Job: hold a wheel axle's two bearings in the side of a cart's hull. All positions run along the axle from the hull's outer face, outboard positive.

The wall is a 2 mm skin with a 76 opening, backed by a 5 mm plate from −2 to −7 with a 74 bore. The plate has M8 threads on a 100 circle, reached from outside. The bearings are 25 x 62 x 17 and lie at −17 to 0 and 28 to 45. The axle grows to 35 diameter from 45 to 59, where the wheel's hub begins. Sprockets start at −23. The wheel's rim surrounds the unit from 20 outward, 132 in diameter inside at its narrowest.

The inner bearing takes up to about 10 kN radially at peak torque. Side thrust acts both ways when the cart skids round. Floors are wet and dirty. Make 120 a year.

Both bearings must share one axis, so I give them one bore of 61.985, finished in a single chucking. A turned 6061-T6 housing suits this. The pressure under the inner bearing is only 10,000/(62 x 17) = 9.5 MPa.

A 73.94 spigot fits the plate's bore and reaches in to −20.5, so the loaded inner bearing sits right at the wall and 2.5 remains to the sprockets. The wall round the bearing is 6 thick. A lip with a 54 bore stops inward thrust, and a circlip groove of 65 x 2.15 at 45.2 takes outward thrust.

The same bore runs on to 57 and holds a 35 x 62 x 7 lip seal on the axle's 35 land. The flange is 120 x 12 with four 9 mm holes, and its bolt heads reach 118 across, inside the rim's 132. The aluminium is left bare.

The part in build123d (millimetres):

```python
"""Bearing housing."""

import math
from build123d import *

CLEAR = {3: 3.4, 4: 4.5, 5: 5.5, 6: 6.6, 8: 9, 10: 11}
BEARING_D = 62
BEARING_W = 17
HOUSING_BORE = BEARING_D - 0.015  # M7
SPACER_L = 28
INNER_BEARING = -17
OUTER_BEARING = INNER_BEARING + BEARING_W + SPACER_L
SHOULDER = OUTER_BEARING + BEARING_W
CLIP_AT = SHOULDER + 0.2
CLIP_GROOVE = 65
CLIP_SLOT = 2.15
SPIGOT_D = 73.94
SPIGOT_L = 20.5
LIP_BORE = 54
HOUSING_FLANGE = 120
HOUSING_FLANGE_T = 12
HOUSING_D = 74
HOUSING_L = 57
HOUSING_CIRCLE = 100
EDGE = 0.5  # lead-in chamfer


def holes(plane, spots, d, depth, travel=0, angle=0):
    """Holes from the plane along its normal; with travel they are slots."""
    with BuildSketch(plane) as sketch:
        with Locations(*spots):
            SlotCenterToCenter(travel, d, rotation=angle) if travel else Circle(d / 2)
    extrude(sketch.sketch, amount=depth, dir=plane.z_dir, mode=Mode.SUBTRACT)


def turned(*points, mode=Mode.ADD):
    """Revolves a section of (diameter, z) about z."""
    with BuildSketch(Plane.XZ) as section:
        Polygon(*[(d / 2, z) for d, z in points], align=None)
    revolve(section.sketch, Axis.Z, mode=mode)


def circle_of(d, count=4, start=45):
    return [(d / 2 * math.cos(a), d / 2 * math.sin(a)) for a in (math.radians(start + 360 * k / count) for k in range(count))]


c, e = 2 * EDGE, EDGE
with BuildPart() as housing:
    turned((LIP_BORE, -SPIGOT_L), (SPIGOT_D - 2 * c, -SPIGOT_L), (SPIGOT_D, c - SPIGOT_L), (SPIGOT_D, 0), (HOUSING_FLANGE - c, 0), (HOUSING_FLANGE, e),
           (HOUSING_FLANGE, HOUSING_FLANGE_T - e), (HOUSING_FLANGE - c, HOUSING_FLANGE_T), (HOUSING_D + 6, HOUSING_FLANGE_T), (HOUSING_D, HOUSING_FLANGE_T + 3),
           (HOUSING_D, HOUSING_L - c), (HOUSING_D - 2 * c, HOUSING_L), (BEARING_D + c, HOUSING_L), (HOUSING_BORE, HOUSING_L - 1.5), (HOUSING_BORE, INNER_BEARING), (LIP_BORE, INNER_BEARING))
    holes(Plane.XY.offset(CLIP_AT), [(0, 0)], CLIP_GROOVE, CLIP_SLOT)
    holes(Plane.XY, circle_of(HOUSING_CIRCLE), CLEAR[8], HOUSING_FLANGE_T)

result = housing.part
```
